The elevator servo of a survey drone lies inside the thin tailplane and must come out downward for replacement. Take the elevator's hinge line and the plane of its control arm as datum. The servo's output is 68 mm ahead of the hinge, with its face 3.5 mm to the left of that plane; the case runs 32 mm further left, is 30 mm long (8 mm of it behind the output) and 10 mm thick, with 2 mm lugs, 6.5 mm left of the face, that stand out 6 mm at both ends. Its arm, 20 mm long, hangs down through the hatch and swings 25° each way. Between the 1 mm skins there is only 6 to 9 mm above and below the hinge's level.

The lower skin has an opening from 7 mm right to 44 mm left and from 49 to 101 mm ahead, closed by a hatch with two small screws, 31 mm to the left and 54 and 96 mm ahead. A spar stands 43.5 mm ahead of the hinge; the lead leaves toward it, 21.5 mm to the left, and its plug passes a slot 10 × 5 mm in that spar. Peak torque is 1.5 N m. Fifty a year.

The servo needs a close pocket inside a curved skin. I print the frame from nylon powder: its underside follows the skin, and pocket, slots and channel come out in one piece.

A rim 3 mm wide runs round the skin's opening and is bonded to its inside, so it also stiffens the cut edge. The pocket has 0.1 mm of play a side and a roof 1.5 mm thick, which stays clear of the upper skin. Only the frame's front edge, toward the left, comes within 0.2 mm of that skin, whose curve it follows. Powder printing holds about ±0.3 mm, so that edge is tried against the upper skin and filed where it touches, before the skin is bonded on. A pocket that comes out tight is filed until the servo slides in by hand. A loose one can have 0.2 + 0.3 = 0.5 mm of play fore and aft, which at an arm of 20 mm leaves the elevator 1.4° free; thin tape on the servo's case, at its ends and underneath, takes up the play.

The lugs slide up into slots, and the hatch shuts the servo in, so it needs no screws of its own. The lugs span 42 mm, so peak torque presses on roof and hatch with about 1,500 / 42 = 36 N.

One side is open for the servo's arm to swing. A channel 10 mm wide leads the plug out toward the spar. Two 1.7 mm holes take 2.2 mm tapping screws for the hatch.

The model, in build123d:

```python
"""Tail servo frame."""

import math
from bisect import bisect
from functools import cache
from build123d import *

SKIN = 1.0
BOND = 0.19  # adhesive between a skin and what lies under it
LINER = SKIN + BOND
FIT = 0.1  # play round the servo, each side
TAIL_EDGE = 0.8
TAIL_Z = 301
TAIL_TRAIL_Y = 990
STAB_X = 405
STAB = [(0, 826, 10), (STAB_X, 880, 7)]  # x, leading edge, half thickness
STAB_END_Y = 941
PLUG_SLOT = (10, 5)
ELEVATOR_Y = 948
LINK = 68
SERVO_FACE = 3.5
SERVO_LEAD_X = 21.5
SERVO = (32, 30, 10)
SERVO_HATCH, SERVO_SCREWS = (-7, 44, -101, -49), [(31, -96), (31, -54)]  # about the horn


def between(rows, at):
    """The row at that place, on the straight between its neighbours."""
    k = min(max(bisect([r[0] for r in rows], at), 1), len(rows) - 1)
    a, b = rows[k - 1], rows[k]
    return [u + (v - u) * (at - a[0]) / (b[0] - a[0]) for u, v in zip(a, b)]


def four_digit(s):
    """Thickness of a NACA four-digit section along its chord, 1 at its thickest."""
    return 2.969 * math.sqrt(s) - 1.26 * s - 3.516 * s ** 2 + 2.843 * s ** 3 - 1.036 * s ** 4


def flank(nose, tail, way, height, shape, edge, wall=0, last=1.0):
    """Points of one side of an aerofoil, from its nose to the share `last` of its chord, `wall` inside the surface."""
    nose, tail, way = Vector(nose), Vector(tail), Vector(way)
    chord, points = (tail - nose).length, []
    rise = lambda s: height * shape(s) + edge * s
    for k in range(15):
        s = last * (k / 14) ** 2
        lean = math.atan2(rise(s + 1e-6) - rise(s), 1e-6 * chord) if k else math.pi / 2
        back, down = (wall * math.sin(lean), wall * math.cos(lean)) if k < 14 else (0, wall / math.cos(lean))
        points.append(nose + (tail - nose) * (s + back / chord) + way * (rise(s) - down))
    return points


def curve(points):
    return Edge.make_spline(points, parameters=list(range(len(points))))


def closed(first, second):
    """The outline between two runs of points."""
    ends = [Edge.make_line(a, b) for a, b in ((first[-1], second[-1]), (second[0], first[0])) if (a - b).length > 1e-6]
    return Wire([curve(first), ends[0], curve(second[::-1]), *ends[1:]])


def stab_flank(x, side, wall=0, end=STAB_END_Y):
    _, y, half = between(STAB, abs(x))
    return flank((x, y, TAIL_Z), (x, TAIL_TRAIL_Y, TAIL_Z), (0, 0, side), half, four_digit, TAIL_EDGE, wall, (end - y) / (TAIL_TRAIL_Y - y))


def stab_section(x, wall=0, end=STAB_END_Y):
    return closed(stab_flank(x, 1, wall, end), stab_flank(x, -1, wall, end))


def ruled(sections):
    return Solid.make_loft(list(sections), ruled=True)


def block(x0, x1, y0, y1, z0, z1):
    return Solid.make_box(x1 - x0, y1 - y0, z1 - z0, Plane((x0, y0, z0)))


def peg(d, start, way, length):
    return Solid.make_cylinder(d / 2, length, Plane(start, z_dir=way))


def window(x0, x1, y0, y1, z0, z1, radius=5, inset=0):
    """An upright prism with round corners: a hatch or its opening."""
    with BuildPart() as prism:
        with BuildSketch(Plane(((x0 + x1) / 2, (y0 + y1) / 2, z0))):
            RectangleRounded(x1 - x0 - 2 * inset, y1 - y0 - 2 * inset, radius - inset)
        extrude(amount=z1 - z0)
    return prism.part


@cache
def stab_form(wall=0):
    return ruled(stab_section(x, wall) for x in (-STAB_X, 0, STAB_X))


Z = Vector(0, 0, 1)
ELEVATOR_HORN = Plane((0, ELEVATOR_Y, TAIL_Z))
SERVO_SEAT = -SERVO[2] / 2 - FIT
room = stab_form(LINER)
horn_plane = ELEVATOR_HORN

x0, x1, y0, y1 = SERVO_HATCH
tall, long, thick = SERVO
with BuildPart() as frame:
    add(window(x0 - 3, x1 + 3, y0 - 3, y1 + 3, -30, thick / 2 + 1.6, 7))
    add(horn_plane.to_local_coords(room), mode=Mode.INTERSECT)
    add([window(*SERVO_HATCH, -31, SERVO_SEAT),
         block(SERVO_FACE - FIT, SERVO_FACE + tall + FIT, -LINK + 8 - long - FIT, -LINK + 8 + FIT, -31, thick / 2 + FIT),
         block(SERVO_FACE + 6.5 - FIT, SERVO_FACE + 8.5 + FIT, -LINK + 2 - long - FIT, -LINK + 14 + FIT, -31, thick / 2 + FIT),
         block(x0 + 2, SERVO_FACE, -LINK - 12, -LINK + 12, -31, 20),
         block(SERVO_LEAD_X - PLUG_SLOT[0] / 2, SERVO_LEAD_X + PLUG_SLOT[0] / 2, -LINK, y1 + 4, -6, 2),
         *[peg(1.7, (x, y, -31), Z, 34) for x, y in SERVO_SCREWS]], mode=Mode.SUBTRACT)

result = frame.part
```
